Design the outer piece that presses a 6 mm thick saw bar against its seat on a harvester head, 120 a year. Datum is the midpoint between two M12 bolts, 32 mm apart on the bar's centreline. The bar slides 12 mm either way along that line, for chain changes and wear. Its 8 mm oil hole, mid-travel, lies 16 mm to one side of the datum and must get oil at every position, from a banjo fitting with an M6 thread 8 mm long. The chain pulls the bar with 1.7 kN. The chain's rail runs 43 mm from the centreline, and a spinning disc of 59 mm radius has its centre 101 mm behind the datum.

The oil supply stays still while the bar moves, so the clamp carries a groove on the face towards the bar. It is 24 mm long, 8 mm wide and 2 mm deep; with the bar at either end of its travel, groove and oil hole still overlap by 4 mm. At least 5 mm of flat face remains beside it to hold the oil in.

The plate is S355, 78 x 50 x 15 mm, laser cut, then milled for the groove and zinc plated. Under the groove, 13 mm is left for the banjo's M6 thread.

Two M12 bolts at a modest 30 kN each, with oily friction of 0.1 on two faces, hold 12 kN against the chain's 1.7 kN.

The length leaves 3 mm to the spinning disc. The 13.5 mm bolt holes allow the clamp 0.75 mm of play, and the disc has 0.5 mm more on its own M8 bolt, so 1.75 mm is left with both plays taken up. A plate of 82 mm would leave only 1 mm, less than the 1.25 mm of play, and the two could touch. Pushing the clamp away before tightening would have to be remembered at every chain change.

The part in CadQuery (millimetres):

```python
"""Bar clamp. Its groove feeds the bar's oil hole wherever the bar stands.

The origin is on the spinning disc's axis, 101 mm behind the brief's datum; z = 0 is the face towards the bar.
"""

import cadquery as cq

PAD_H = 15
BAR_BOLTS = (85, 117)
BAR_TRAVEL = 12
BAR_HOLE_Y = 16
BAR_MID = sum(BAR_BOLTS) / 2
BAR_OIL_HOLE = (BAR_MID, -BAR_HOLE_Y)
OIL_GROOVE = (8, 2)
BAR_PAD = (78, 50)  # short enough to stay clear of the spinning disc with all play taken up
CLEAR = {3: 3.4, 4: 4.5, 5: 5.5, 6: 6.6, 8: 9, 10: 11, 12: 13.5, 16: 17.5}

groove = (
    cq.Workplane("XY")
    .center(*BAR_OIL_HOLE)
    .slot2D(2 * BAR_TRAVEL, OIL_GROOVE[0])
    .extrude(OIL_GROOVE[1])
)

piece = (
    cq.Workplane("XY")
    .center(BAR_MID, 0)
    .rect(*BAR_PAD)
    .extrude(PAD_H)
    .edges("|Z")
    .fillet(12)
    .faces(">Z")
    .workplane(origin=(0, 0, 0))
    .pushPoints([(x, 0) for x in BAR_BOLTS])
    .hole(CLEAR[12])
    .faces(">Z")
    .workplane(origin=(0, 0, 0))
    .pushPoints([BAR_OIL_HOLE])
    .hole(6)
    .cut(groove)
)

result = piece
```
